Robot fingers that hold paper cups and mugs need a soft, grippy facing, 200 a year. The finger's flat plastic face is 60 mm high; measured outward from the grip point, that height runs from -42 to 7 mm, and the face then tapers to 19 mm high at its tip, 29 mm out. Two fingers press with 6 N on a cup and up to 14 N on hard things, have to hold 0.75 kg by friction alone, and open to 104 mm bare, of which at least 95 must remain.

Friction is the whole job: 0.75 kg weighs 7.4 N, and two faces at 14 N need a coefficient of only 0.26 to hold it. Foam at about 0.8 gives 22 N, three times the load, and it spreads the pressure on a thin paper wall.

I use 3 mm self-adhesive foam. Two pads take 6 mm from the opening and leave 98 mm.

The outline follows the finger and stays about 2 mm inside its edge, so that nothing catches the foam and peels it. It starts 21 mm behind the grip point, is 56 mm high, and tapers to 17 mm at the front, 27 mm beyond the grip point. A cup therefore meets foam well to either side of where it is held. The corners are rounded, 3 mm at the back and 2 mm elsewhere, since square ones lift first. It is cut flat from sheet by laser, with no tool to pay for.

The model, in CadQuery:

```python
"""Grip pad. x runs outward along the finger, with the grip point at x = 107, y = 0; the glued face is z = 0."""

import cadquery as cq

FINGER_H = 60
FINGER_HEEL_R = 5
FINGER_KNEE = 114
FINGER_TIP = 136
FINGER_TIP_H = 19
PAD_T, PAD_HEEL, PAD_RIM = 3, 86, 2

half = [
    (PAD_HEEL, FINGER_H / 2 - PAD_RIM),
    (FINGER_KNEE - PAD_RIM / 2, FINGER_H / 2 - PAD_RIM),
    (FINGER_TIP - PAD_RIM, FINGER_TIP_H / 2 - PAD_RIM / 2),
]

pad = (
    cq.Workplane("XY")
    .polyline([*half, *[(x, -y) for x, y in reversed(half)]])
    .close()
    .extrude(PAD_T)
    .edges("|Z and (not <X)")
    .fillet(2)
    .edges("|Z and <X")
    .fillet(FINGER_HEEL_R - PAD_RIM)
)

result = pad
```
